The back of an enclosure is a single 1.5 mm steel sheet, held only at its posts. In the wider bay it needs backing below the window, where people push the machine or lean on it.

- Two posts, 40 mm square steel, with 1,105 mm between their facing sides. Their backs touch the sheet.
- The window pane's lower edge is 165 mm above the deck, and the member has to stay under it.
- Load: 200 N pushed horizontally at the middle, with less than 1 mm of give.
- The frame is welded, then powder coated and cured in an oven.
- Nothing else is fastened to this member.
- Quantity: 40 a year.

A 40 mm square tube between the posts lies flush with their backs, so it touches the sheet along the whole bay. Centred 130 mm above the deck, it ends 15 mm below the pane. It is sawn to 1,105 mm from S235 with a 4 mm wall.

Taken as simply supported, 200 N at the middle gives 55 N m, about 10 MPa, and 0.23 mm of give. The welded ends make it stiffer still.

Those welds also close the tube at both ends, and nothing else opens it. Air sealed inside would expand in the curing oven and blow out through any pore in a weld, spoiling the coat. One 3.5 mm hole in the underside, 40 mm from the end, vents it where it isn't seen.

The part in build123d (millimetres):

```python
"""Long sill, drawn in its place in the machine.

The origin is on the floor, under the machine's front left corner; the top of the deck is at z = 900.
"""

from build123d import *

W = 2050
D = 1230
T = 1.5  # covers and doors, bent at an inside radius of one thickness
CORNER = 95
TUBE = 40
WALL = 4
HALF = TUBE / 2
Y_REAR = D - T - HALF
OPENING = (CORNER, 1565)
X_MID = sum(OPENING) / 2
POSTS = [OPENING[0] - HALF, OPENING[1] + HALF, W - CORNER + HALF]
REAR_POSTS = [POSTS[0], X_MID, POSTS[2]]
Z_SILL = 1030
DOWN = (0, 0, -1)
RIGHT = (1, 0, 0)
BACK = (0, 1, 0)
CUT = Mode.SUBTRACT


def seats(xs, ys, zs, way):
    """A grid of places whose z axes point one way."""
    return [Plane((x, y, z), z_dir=way).location for x in xs for y in ys for z in zs]


def slab(size, z0, z1, r=0, at=Pos(), mode=Mode.ADD):
    with BuildSketch(Plane(at).offset(z0)) as outline:
        RectangleRounded(*size[:2], r) if r else Rectangle(*size[:2])
    extrude(outline.sketch, z1 - z0, mode=mode)


def drill(places, d, depth=18):
    with Locations(*places):
        Cylinder(d / 2, depth, align=(Align.CENTER, Align.CENTER, Align.MAX), mode=CUT)


def member(start, way, length, size, *holes):
    """A length of rectangular tube; holes are (places, diameter)."""
    place = Plane(start, BACK if way == RIGHT else RIGHT, way).location
    with BuildPart() as tube:
        slab(size, 0, length, 1.5 * WALL, place)
        slab([side - 2 * WALL for side in size], 0, length, WALL / 2, place, CUT)
        for places, d in holes:
            drill(places, d)
    return tube.part


SQUARE = (TUBE, TUBE)
ends = REAR_POSTS[1:]

vent = seats([ends[0] + 60], [Y_REAR], [Z_SILL - HALF], DOWN)

result = member((ends[0] + HALF, Y_REAR, Z_SILL), RIGHT, ends[1] - ends[0] - TUBE, SQUARE, (vent, 3.5))
```
